A drone's battery hangs in its own straps under the body. This part shields its sides and holds a lid; it bears no battery weight. 100 a year, outdoors.

Datum: centre of the lid's upper face; z up, tail toward +y, mm.
- The body's flat underside is at z 24, with M3 threads above (±42, ±76.5), reached from below.
- The battery is 129.7 x 144, from z 1.6 to 23.6. Its straps add 1 at each end, at x ±18 to ±34. A circuit 26 wide adds 5 at the tail.
- The lid is 133 x 162, with M2.5 screws at (±62.2, ±76.8). Its lips reach y ±79.5. It needs a place to prise it open.
- Leads leave at the tail at z 8: two of 3.8 at x ±3.6, one of 3.5 at x 10.
- A plug 19.8 x 5.7 x 7.5 parks outside the tail at x 32, z 8, contacts covered, and pulls off by hand.

Since the straps carry the battery, this is a light frame without top or bottom: 133 x 162 mm, 24 high, with 1.2 mm walls. It leaves 0.45 mm at each side of the pack.

Corner posts, 7.6 mm square, take threaded inserts for the lid's screws. They stand 146 mm apart, so the pack has 1 mm at each end, and their lower edges slope to lead it in. At the top, 2 mm lugs take the M3 screws. They stop short of the straps.

A notch 26 mm wide in the tail wall passes all three leads and is open toward the lid. An 8 mm notch in the front seam lets a blade lift the lid.

The parked plug sits in a shallow seat that covers its contacts, between two catches 1 mm thick. Each barb overlaps by 0.5 mm and bends its catch by 1.5 x 1 x 0.5/9.5² = 0.8 %, which PA12 stands repeatedly. Powder printing forms these catches without a tool.

The model, in FreeCAD:

```python
"""Box. A cover round the pack, which hangs in its straps from the lower plate. The pack is charged in place: its main and balance leads both come out at the tail."""

import math

import FreeCAD as App
import Part
from FreeCAD import Vector

M3_CLEAR = 3.4
PRINT_PLAY = 0.3
MID_Z = 221.5
PLATE_GAP = 28.5
FLOOR_Z = MID_Z - PLATE_GAP / 2
SHELL_LIP = 0.75
LOWER_SHELL_H = 7
SHELL_BOTTOM = FLOOR_Z + SHELL_LIP - LOWER_SHELL_H
POST_X = 42
POST_Y = 76.5
BOX_W, BOX_H, BOX_WALL, BOX_CORNER = 133, 24, 1.2, 3
BOX_L, BAY_L = 162, 146
BOX_POST = 7.6
LID_SCREWS = (124.4, 153.6)
BOX_FLANGE = 2
SEAM = 0.4
LID_Z = SHELL_BOTTOM - BOX_H
LEAD_Z, LEAD_NOTCH = LID_Z + 8, 26
BALANCE_PLUG = (19.8, 5.7, 7.5)
BALANCE_X = 32
BALANCE_SEAT, CATCH_T, CATCH_BARB = 1.5, 1, 0.5
PRY_X, PRY_NOTCH = 38, (8, 1.2)


def corners(width, length, y=0):
    return [(sx * width / 2, y + sy * length / 2) for sx, sy in ((-1, -1), (1, -1), (1, 1), (-1, 1))]


def rounded_box(width, length, height, radius, x=0, y=0, z=0):
    block = Part.makeBox(width, length, height, Vector(x - width / 2, y - length / 2, z))
    return block.makeFillet(radius, [e for e in block.Edges if e.BoundBox.ZLength > height / 2])


POSTS = corners(2 * POST_X, 2 * POST_Y)

wide, thick, long = BALANCE_PLUG
park = Vector(BALANCE_X, BOX_L / 2, LEAD_Z - LID_Z)
inner, back, barb = wide / 2 + 0.2, BALANCE_SEAT + long, wide / 2 - CATCH_BARB

box = rounded_box(BOX_W, BOX_L, BOX_H, BOX_CORNER)
box = box.makeChamfer(SEAM, [e for e in box.Edges if e.BoundBox.ZMax < 0.01])
bay = rounded_box(BOX_W - 2 * BOX_WALL, BOX_L - 2 * BOX_WALL, BOX_H, BOX_CORNER - BOX_WALL)
for x, y in corners(*LID_SCREWS):
    bay = bay.cut(rounded_box(BOX_POST, BOX_POST, BOX_H, 2.5, x, y))
box = box.cut(bay)

# the posts lead the pack in
lead_in = [(-BAY_L / 2 - 0.8, 0), (BAY_L / 2 + 0.8, 0), (BAY_L / 2 - 0.2, 2.5), (0.2 - BAY_L / 2, 2.5)]
half = BOX_W / 2 - BOX_WALL
points = [Vector(-half, y, z) for y, z in lead_in]
box = box.cut(Part.Face(Part.makePolygon(points + points[:1])).extrude(Vector(2 * half, 0, 0)))

# lugs for the four fixing screws
lug_z = BOX_H - BOX_FLANGE
lugs = rounded_box(BOX_W, BOX_L, BOX_FLANGE, BOX_CORNER, z=lug_z)
for width, length in ((BOX_W, BAY_L + 0.4), (2 * POST_X - 11, BOX_L)):
    lugs = lugs.cut(Part.makeBox(width, length, BOX_FLANGE, Vector(-width / 2, -length / 2, lug_z)))
for x, y in POSTS:
    lugs = lugs.cut(Part.makeCylinder(M3_CLEAR / 2, BOX_FLANGE, Vector(x, y, lug_z)))
box = box.fuse(lugs).removeSplitter()

for x, y in corners(*LID_SCREWS):
    box = box.cut(Part.makeCylinder(1.75, 6, Vector(x, y, 0)))

# notch for the battery leads
notch = rounded_box(LEAD_NOTCH, 2 * (LEAD_Z - LID_Z) + 7, BOX_WALL, 3)
notch.rotate(Vector(0, 0, 0), Vector(1, 0, 0), 90)
notch.translate(Vector(0, BOX_L / 2, 0))
box = box.cut(notch)

# notch in the seam, to lift the lid
pry_l, pry_r = PRY_NOTCH
flat = pry_l - 2 * pry_r
slot = Part.makeBox(flat, BOX_WALL, 2 * pry_r, Vector(PRY_X - flat / 2, -BOX_L / 2, -pry_r))
slot = slot.multiFuse([
    Part.makeCylinder(pry_r, BOX_WALL, Vector(PRY_X + side * flat / 2, -BOX_L / 2, 0), Vector(0, 1, 0))
    for side in (-1, 1)
]).removeSplitter()
box = box.cut(slot)

# seat of the balance plug, which covers its contacts in flight
seat_w, seat_h = wide - 1.5, thick + PRINT_PLAY + 2 * BOX_WALL
seat = Part.makeBox(seat_w, BALANCE_SEAT + 2.5, seat_h, park - Vector(seat_w / 2, 0, seat_h / 2))
box = box.fuse(seat).removeSplitter()
mouth = []
for depth in (0, 3):
    grow = 2 * depth * math.tan(math.radians(7))
    points = [park + Vector(x, BALANCE_SEAT + depth, z) for x, z in corners(wide + grow, thick + PRINT_PLAY + grow)]
    mouth.append(Part.makePolygon(points + points[:1]))
box = box.cut(Part.makeLoft(mouth, True, True))

# its two catches, which let go to a pull
profile = [(inner, 0), (inner + CATCH_T, 0), (inner + CATCH_T, back + 2.3), (inner + 0.3, back + 2.3), (barb, back + CATCH_BARB + 0.05), (inner, back - 0.15)]
points = [park + Vector(x, y, -thick / 2) for x, y in profile]
catch = Part.Face(Part.makePolygon(points + points[:1])).extrude(Vector(0, 0, thick))
box = box.multiFuse([catch, catch.mirror(park, Vector(1, 0, 0))]).removeSplitter()

result = box
Part.show(result)
```
